- Covers the channel of a small sprung door bolt in a drone's shell, ends the bolt's travel, and holds the sensor that reports the door shut.
- Datum: the bolt's axis, at the rear face of its finger tab with the bolt shut.
- The tab is 4 mm thick and 8 mm high. It sticks out of the channel toward the user and moves 6 mm forward.
- The open channel is 8.5 mm high and starts 29 mm aft. Its spring pocket ends 21 mm forward.
- Two screw pilots for 2.2 mm screws lie in the shell's flat face: 22 mm aft and 7.5 mm up; 14 mm forward and 7.5 mm down.
- Sensor: M5 × 0.5 barrel, square to the face, 37 mm aft and 16 mm up. Its distance must be adjustable.
- Finger force: 5 N.
- Left and right doors are mirror images; 100 a year in all.

All three jobs lie in one plane, so a flat plate does them. I laser-cut it from 1.2 mm aluminium 6061-T6 and tumble it, because fingers pass its edges. Being flat, it turns over for the other door, and one drawing covers both.

The slot is 10 mm long: the tab's 4 mm plus 6 mm of travel. Its two ends are the bolt's stops, and no separate pin is needed. It is 8.5 mm high, which leaves the tab 0.25 mm above and below.

The plate runs 2 mm past the spring pocket, so the spring cannot jump out.

An arm reaches back and up to the sensor. Its 5.4 mm hole takes the M5 barrel between two thin nuts, which set the distance. The arm is 12 mm wide there, so the 8 mm nuts bear on metal all round.

Two 2.4 mm holes take the screws. They lie at opposite corners, either side of the channel.

The part in CadQuery (millimetres):

```python
"""Bolt keeper. x runs forward and y up; the brief's datum lies at x = 200, y = 268, and the plate's mid-plane at z = 0."""

import cadquery as cq

M2_CLEAR = 2.4
DOOR_FRONT = 171
LATCH_Z = 268
LATCH_BAR = 8
LATCH_ENDS = (165.5, 204)
LATCH_TAB = (191, 4)
KEEPER_T, KEEPER_SCREWS, DOOR_SENSOR = 1.2, ((178, 275.5), (214, 260.5)), (209.5, 163, 284)
SENSOR_HOLE = 5.4
BOLT_PLAY = 0.25
LATCH_TRAVEL = 6
LATCH_SPRING = (5, 0.5, 17, 22)


def make_bolt_keeper():
    (_, y, z), tail, front = DOOR_SENSOR, LATCH_ENDS[1], LATCH_ENDS[1] + LATCH_SPRING[2] + 2
    edge = [(DOOR_FRONT, LATCH_Z - 5.5), (tail - 6, LATCH_Z - 10.5), (front, LATCH_Z - 10.5), (front, LATCH_Z + 7), (KEEPER_SCREWS[0][0] + 4, LATCH_Z + 11), (y + 6, z + 6),
            (y - 6, z + 6), (y - 6, z - 6), (DOOR_FRONT, z - 6)]
    # covers the door bolt's channel, ends its travel and holds the door sensor
    return (
        cq.Workplane("XY")
        .polyline(edge).close()
        .extrude(KEEPER_T / 2, both=True)
        .edges("|Z").fillet(1)
        .faces(">Z").workplane(origin=(0, 0, 0))
        .pushPoints([(tail + (LATCH_TRAVEL - LATCH_TAB[1]) / 2, LATCH_Z)])
        .rect(LATCH_TAB[1] + LATCH_TRAVEL, LATCH_BAR + 2 * BOLT_PLAY)
        .cutThruAll()
        .pushPoints(KEEPER_SCREWS).hole(M2_CLEAR)
        .pushPoints([(y, z)]).hole(SENSOR_HOLE)
    )


result = make_bolt_keeper()
```
